Rear half of a tilting camera housing for a toy quadcopter, 200,000 a year.

Measure from the tilt axis, at the housing's middle. The front half ends in the plane of that axis with a rim 13.2 wide and 10 high. It has four blind holes, 1.5 mm across and 3.1 deep, at ±5.3 across and ±3.2 up, and holds the camera itself, whose back lies 0.1 inside the rim. The two halves are glued together.

The camera's flat cable is 5.5 wide and 0.15 thick. It leaves rearward and already carries its plug, which is 7 wide, 3.4 deep and 1 thick and has to be threaded through during assembly.

The housing turns through 90° by finger. A fixed wall stands 5.1 mm behind the axis, and this half must sweep past it at every angle. The cable passes through an opening in that wall, 6.5 mm wide and open at the foot, so the cable enters from below and the plug needn't go through it.

Because the wall is only 5.1 mm from the axis, the back is a half cylinder about that axis, with a radius of 4.9 mm. It keeps the same gap to the wall all the way round, where a square back would strike it with its corners.

It is 13.2 mm wide at the joint, flush with the front half's rim, and hollow with walls of 1.1 mm, which leaves room for the cable to bend. I mould it in black ABS; the mould parts on the rim, and the open shell pulls straight off its core.

Four posts of 2.1 mm rise to the joint and carry 1.4 mm pegs, 2.4 long. These enter the front half's holes with 0.1 mm of play and hold the halves in line while the glue sets.

The slot in the back is 7.4 mm wide and 2.2 high. The plug goes through it edge first, since it is only 1 mm thick that way.

The part in build123d (millimetres):

```python
"""Camera back. The tilt axis lies on x, the housing looks along +z, and its top is toward +y; so this half lies below z = 0."""

from math import radians, tan
from build123d import *

DRAFT = 1.0
PIN_SLOPE = tan(radians(0.6))
WALL = 1.1
PLAY = 0.2
SIDES = (1, -1)
PEG_D = 1.4
CAMERA_W = 13.2
CAMERA_H = 10
CAMERA_PEGS = (5.3, 3.2)
CAMERA_SOCKET = (7, 2.6, 0.8)


def block(x, y, z):
    """The box between three pairs of limits."""
    return Solid.make_box(*(abs(b - a) for a, b in (x, y, z)), Plane((min(x), min(y), min(z))))


def drafted(face, z_from, z_to, neutral=None, angle=DRAFT):
    """The face drawn out from z_from to z_to: narrower toward z_to, and of true size at neutral."""
    way = 1 if z_to > z_from else -1
    solid = Solid.extrude(Pos(0, 0, z_from) * face, (0, 0, z_to - z_from))
    flanks = [f for f in solid.faces() if abs(f.normal_at().Z) < 0.5]
    return solid.draft(flanks, Plane((0, 0, z_from if neutral is None else neutral), z_dir=(0, 0, way)), angle)


def rib(x, y, z_from, z_to, angle=DRAFT):
    """A drafted rib between two pairs of limits, of true size at its free end z_to."""
    return drafted(Face(Wire.make_polygon([(min(x), min(y)), (max(x), min(y)), (max(x), max(y)), (min(x), max(y))])), z_from, z_to, z_to, angle)


def pin(x, y, d, z_from, z_to, lead_in=0.0):
    """A drafted boss, peg or core pin, of diameter d at its free end z_to."""
    way, r = (1 if z_to > z_from else -1), d / 2
    tip = [(r, z_to - way * lead_in), (r - lead_in, z_to)] if lead_in else [(r, z_to)]
    return Pos(x, y) * turned([(0, z_from), (r + abs(z_to - z_from) * PIN_SLOPE, z_from), *tip, (0, z_to)])


def turned(profile, arc=360):
    return Solid.revolve(Face(Wire.make_polygon([(r, 0, z) for r, z in profile])), arc, Axis.Z)


def camera_pegs():
    return [(a * CAMERA_PEGS[0], b * CAMERA_PEGS[1]) for a in SIDES for b in SIDES]


r = CAMERA_H / 2 - 0.1
with BuildPart() as back:
    with BuildSketch(Plane.YZ):
        Circle(r)
    extrude(amount=CAMERA_W / 2 + 1, both=True)
    add(rib((-CAMERA_W / 2 + 0.1, CAMERA_W / 2 - 0.1), (-r - 1, r + 1), 0, -r - 1), mode=Mode.INTERSECT)
    with BuildSketch(Plane.YZ):
        Circle(r - WALL)
    room = extrude(amount=CAMERA_W / 2, both=True, mode=Mode.PRIVATE)
    add(room & rib((-CAMERA_W / 2 + WALL + 0.1, CAMERA_W / 2 - WALL - 0.1), (-r, r), 0, -r), mode=Mode.SUBTRACT)
    for x, y in camera_pegs():
        add(pin(x, y, 2.1, -r, 0) & room)
        with Locations((x, y, 0)):
            add(turned([(0, 0), (PEG_D / 2, 0), (PEG_D / 2, 2.2), (PEG_D / 2 - 0.2, 2.4), (0, 2.4)]))
    half = CAMERA_SOCKET[0] / 2 + PLAY
    add(block((-half, half), (-1.6, 0.6), (-r - 1, -2)), mode=Mode.SUBTRACT)  # way for the flex, which its plug passes

result = back.part
```
